- Lower half of a six-armed drone's stressed, rainproof hull; 40 a year.
- Datum: hull centre in the waist plane, where the upper half meets it; y aft, z up.
- Six arm sockets, 60° apart from +x, have flanges 52 wide and 55 high whose inner faces lie 190 from centre. Each brings 18 N m of bending. Two M4 screws enter from below at radii 184.5 and 177.
- Two retract wells at x ±91.5 to ±154.5, 45 wide, each with a 29 wide bay, centred on x ±112, reaching y -84.5.
- Air enters at y -52 and leaves at y 52 through hoods, each on two 5 mm pegs at x ±33.
- On the centre line: camera at y -128, needing a 19 mm opening; 16 mm payload socket at y 85; 7 mm switch at y 105.
- Inside: a 120 × 90 board at z -90, centred on y 15. Below: a plate at z -105.5.
- Outdoors, -20 to +45 °C.

The hull is nearly 400 mm across, and 40 a year won't pay for an injection mould. I form it in polycarbonate, belly up over a plug, and trim it on the router.

The wall is 1.6 mm. An arm's 18 N m over the stub's 55 mm height puts about 330 N into the lower skin. Across some 71 mm² beside the screw slot that is 5 MPa.

The belly is 104 mm deep at the centre, which holds the board and clears the plate by 1.5 mm. It swells by up to 11 mm round the retract openings. Near the waist the curve gives up a little of its roundness, so that the wall isn't vertical there and leaves the plug.

Well openings leave 0.15 mm for glue. Each vent is three slots of 48 × 6 mm, and one 7.6 mm wide slot under each stub admits both screw heads.

The part in FreeCAD (millimetres):

```python
"""Lower shell."""

import math
import FreeCAD as App
import Part
from FreeCAD import Vector

BOND = 0.15  # glue line
PEG = 5
PEG_PLAY = 0.3
BAND_R = 193
ARM_AZIMUTHS = (0, 60, 120, 180, 240, 300)
HULL_HOLLOW_R, HULL_FLARE, HULL_FULLNESS = 160, 5.13, 2.5
HULL_TOP = ((-60, 54), (0, 57), (60, 54), (100, 48.5), (130, 42), (160, 34), (190, 27.5), (215, 24))
HULL_BELLY = ((-40, 103.5), (0, 104), (40, 103.5), (65, 101.5), (90, 95), (120, 79), (145, 58), (165, 42), (190, 27.5), (215, 22))
HULL_SECTIONS = ((200, 6.1), (193, 7.2), (185, 8.6), (176, 10.2), (166, 12), (155, 13.8), (143, 15.8), (130, 17.7), (116, 19.6), (102, 21.2),
                 (88, 22.7), (74, 24), (60, 25.3), (46, 26.5), (33, 27.5), (21, 28.4), (11, 29.2), (4, 29.7), (0, 30))
BELLY_DRAFT = 0.05  # the share of its curve that the belly loses at the waist, so that it leaves the plug
SWELL_X, SWELL_LONG, SWELL_WIDE, SWELL_DEEP = 140, 52, 55, 13
SHELL_WALL = 1.6
CAMERA_HOLE_Y, CAMERA_HOLE = -128, 19
SWITCH_Y = 105
SWITCH_HOLE = 7.5
PAYLOAD_SOCKET_Y = 85
PAYLOAD_THREAD = (16, 1.5)
VENT_Y = 52
VENT_SLOT = (48, 6)
VENT_PITCH = 8.5
HOOD_PEG_X = 33
FLANGE = 3
JOINT_SCREWS = (-8.5, -16)
JOINT_SLOT = 7.6
PIVOT_X = 127
BRACKET_IN = -33
BRACKET_W = 40
BRACKET_EAR = 25
SERVO_AT = (-15, 26.5)
WELL_WALL = 2
WELL_PLAY = 0.5
FAIRING_W, FAIRING_NOSE = 24, -70
DEPTH = 120  # reaches below the belly


def polar(radius, angle):
    return Vector(radius * math.cos(math.radians(angle)), radius * math.sin(math.radians(angle)), 0)


def spaced(points, count):
    """Points at even steps along a fine polyline, and the step."""
    run = [0]
    for a, b in zip(points, points[1:]):
        run.append(run[-1] + a.distanceToPoint(b))
    step = run[-1] / count
    inner, i = [], 0
    for k in range(1, count):
        while run[i + 1] <= k * step:
            i += 1
        share = (k * step - run[i]) / (run[i + 1] - run[i])
        inner.append(points[i] + (points[i + 1] - points[i]) * share)
    return [points[0], *inner, points[-1]], step


def curve(rows):
    """A smooth function through rows of (x, value)."""
    spline = Part.BSplineCurve()
    spline.interpolate(Points=[Vector(x, v, 0) for x, v in rows], Parameters=[float(x) for x, _ in rows])
    return lambda x: spline.value(x).y


def clamped_spline(points, first, last):
    """A cubic edge through points at parameters 0, 1, 2 and so on, with the given derivatives at its ends."""
    n = len(points) - 1
    diagonal = [2.0] + [4.0] * (n - 1) + [2.0]
    rows = [points[0] * 3 + first, *(p * 6 for p in points[1:-1]), points[-1] * 3 - last]
    for k in range(1, n + 1):
        factor = 1 / diagonal[k - 1]
        diagonal[k] -= factor
        rows[k] = rows[k] - rows[k - 1] * factor
    rows[n] = rows[n] * (1 / diagonal[n])
    for k in range(n - 1, -1, -1):
        rows[k] = (rows[k] - rows[k + 1]) * (1 / diagonal[k])
    poles = [points[0], points[0] + first * (1 / 3), *rows[1:-1], points[-1] - last * (1 / 3), points[-1]]
    spline = Part.BSplineCurve()
    spline.buildFromPolesMultsKnots(poles, [4] + [1] * (n - 1) + [4], [float(k) for k in range(n + 1)], False, 3)
    return spline.toShape()


top_ridge = curve(HULL_TOP)
belly_ridge = curve(HULL_BELLY)


def hull_width(x, y):
    """0 on the ridge of an arm stub, 1 on the star-shaped waist line."""
    return (math.hypot(x, y) / HULL_HOLLOW_R) ** HULL_FLARE * abs(math.sin(3 * math.atan2(y, x)))


def hull_ridge(x, y, side):
    """The height (side 1) or depth (side -1) of the hull's ridge at this radius; the belly swells over the retracts."""
    if side > 0:
        return top_ridge(math.hypot(x, y))
    swell = max(1 - ((abs(x) - SWELL_X) / SWELL_LONG) ** 2 - (y / SWELL_WIDE) ** 2, 0)
    return belly_ridge(math.hypot(x, y)) + SWELL_DEEP * swell ** 2


def hull_profile(side):
    """Where the hull's curve starts at the waist, and its height from there to the ridge."""
    start = BELLY_DRAFT if side < 0 else 0
    return start, (1 + start ** HULL_FULLNESS) ** (1 / HULL_FULLNESS) - start


def hull_point(x, y, side=1):
    start, full = hull_profile(side)
    share = (max(1 - hull_width(x, y) ** HULL_FULLNESS, 0) + start ** HULL_FULLNESS) ** (1 / HULL_FULLNESS) - start
    return Vector(x, y, side * hull_ridge(x, y, side) * share / full)


def hull_normal(point, side=1):
    start, full = hull_profile(side)
    x, y, z = point.x, point.y, point.z

    def level(x, y, z):
        return hull_width(x, y) ** HULL_FULLNESS + (start + full * abs(z) / hull_ridge(x, y, side)) ** HULL_FULLNESS

    d = 0.01
    return Vector(level(x + d, y, z) - level(x - d, y, z), level(x, y + d, z) - level(x, y - d, z), level(x, y, z + d) - level(x, y, z - d)).normalize()


def hull_rib(spine, rim, side, flat, out):
    """Points from the waist at rim up to the ridge over spine, grown by out; flat keeps them in the rib's plane."""
    shares = [round(math.cos(k * math.pi / 160), 12) ** (2 / HULL_FULLNESS) for k in range(1, 81)]
    feet = [spine + (rim - spine) * f for f in shares]
    points, step = spaced([rim, *(hull_point(p.x, p.y, side) for p in feet)], 12)
    across, rib = (rim - spine).normalize(), []
    for point in points:
        normal = hull_normal(point, side)
        way = across * normal.dot(across) + Vector(0, 0, normal.z) if flat else normal
        rib.append(point + way * (out / way.dot(normal)))
    return rib, step


def hull_sector(azimuth, out):
    """One sixth of the skin and its mouth: a loft through rings that fold from the stub's mouth to the hollows between the arms."""
    rings = []
    for k, (spine, angle) in enumerate(HULL_SECTIONS):
        radius = HULL_HOLLOW_R / math.sin(math.radians(3 * angle)) ** (1 / HULL_FLARE)
        foot, ring = polar(spine if k else radius * math.cos(math.radians(angle)), azimuth), []
        for side, hand in ((1, 1), (1, -1), (-1, -1), (-1, 1)):
            points, step = hull_rib(foot, polar(radius, azimuth + hand * angle), side, k == 0, out)
            lead = (points[-1] * 3 - points[-2] * 4 + points[-3]) * 0.5
            ring.append(clamped_spline(points, Vector(0, 0, side * step), lead))
        rings.append(Part.Wire(ring))
    return Part.makeLoft(rings, False, False, False, 8).Faces + [Part.Face(rings[0])]


def hull(out=0.0):
    """The solid core, grown by out; its stubs run past the flanges of the arm sockets."""
    sectors = {pattern: hull_sector(pattern, out) for pattern in (0, 60)}
    faces = []
    for azimuth in ARM_AZIMUTHS:
        pattern = 60 if azimuth % 180 else 0
        faces += [f.rotated(Vector(0, 0, 0), Vector(0, 0, 1), azimuth - pattern) for f in sectors[pattern]]
    sheets = Part.Compound(faces)
    sheets.sewShape()
    return Part.Solid(sheets.Shells[0])


def skin(inner, outer, tool):
    """The layer of the hull between two depths, as far as it lies in tool."""
    return hull(outer).common(tool).cut(hull(inner))


def slot(start, end, width):
    """A slot between two centres, from below the belly up to the waist."""
    along = (end - start).normalize() * (width / 2)
    side = Vector(-along.y, along.x, 0)
    outline = Part.Wire([
        Part.LineSegment(start + side, end + side).toShape(),
        Part.Arc(end + side, end + along, end - side).toShape(),
        Part.LineSegment(end - side, start - side).toShape(),
        Part.Arc(start - side, start - along, start + side).toShape(),
    ])
    return Part.Face(outline).translated(Vector(0, 0, -DEPTH)).extrude(Vector(0, 0, DEPTH))


def hole(x, y, diameter):
    return Part.makeCylinder(diameter / 2, DEPTH, Vector(x, y, -DEPTH))


def hull_hole(x, y, radius):
    """A drill of length 10, square to the belly and centred on its surface."""
    point = hull_point(x, y, -1)
    normal = hull_normal(point, -1)
    return Part.makeCylinder(radius, 10, point - normal * 5, normal)


STUB_END = BAND_R - FLANGE
HOOD_PEGS = [(sx * HOOD_PEG_X, sy * VENT_Y) for sy in (1, -1) for sx in (-1, 1)]


def well(grow=0.0):
    """Room for the bracket, and in front of it for the servo's fairing."""
    bracket = Part.makeBox(BRACKET_EAR - BRACKET_IN + 2 * grow, BRACKET_W + 2 * grow, DEPTH,
                           Vector(PIVOT_X + BRACKET_IN - grow, -BRACKET_W / 2 - grow, -DEPTH))
    bracket = bracket.makeFillet(1.6 * grow, [e for e in bracket.Edges if e.BoundBox.ZLength > DEPTH / 2])
    x = PIVOT_X + SERVO_AT[0]
    return [bracket, slot(Vector(x, 0, 0), Vector(x, FAIRING_NOSE, 0), FAIRING_W + 2 * grow)]


def joint_slot():
    """Room for the heads of an arm's two screws, under the stub that lies along X."""
    return slot(Vector(BAND_R + JOINT_SCREWS[1], 0, 0), Vector(BAND_R + JOINT_SCREWS[0], 0, 0), JOINT_SLOT)


def lower_openings():
    """Retract wells, camera port, vent slots, and holes for the hoods' pegs and the arms' screws."""
    openings = well(WELL_PLAY + WELL_WALL + BOND)
    openings += [s.mirror(Vector(0, 0, 0), Vector(1, 0, 0)) for s in openings]
    openings.append(hole(0, CAMERA_HOLE_Y, CAMERA_HOLE))
    reach = (VENT_SLOT[0] - VENT_SLOT[1]) / 2
    for vent_y in (VENT_Y, -VENT_Y):
        for k in (-1, 0, 1):
            y = vent_y + k * VENT_PITCH
            openings.append(slot(Vector(-reach, y, 0), Vector(reach, y, 0), VENT_SLOT[1]))
    openings += [hole(x, y, PEG + PEG_PLAY) for x, y in HOOD_PEGS]
    openings += [joint_slot().rotated(Vector(0, 0, 0), Vector(0, 0, 1), azimuth) for azimuth in ARM_AZIMUTHS]
    return openings


def stub_ends():
    corners = [polar(STUB_END / math.cos(math.radians(30)), 30 + azimuth) for azimuth in ARM_AZIMUTHS]
    outline = Part.Face(Part.makePolygon(corners + corners[:1]))
    return outline.translated(Vector(0, 0, -DEPTH)).extrude(Vector(0, 0, DEPTH - BOND))


shell = skin(-SHELL_WALL, 0, stub_ends().cut(lower_openings()))
shell = shell.cut(hull_hole(0, SWITCH_Y, SWITCH_HOLE / 2))
shell = shell.cut(hull_hole(0, PAYLOAD_SOCKET_Y, PAYLOAD_THREAD[0] / 2 + BOND))

result = shell
Part.show(result)
```
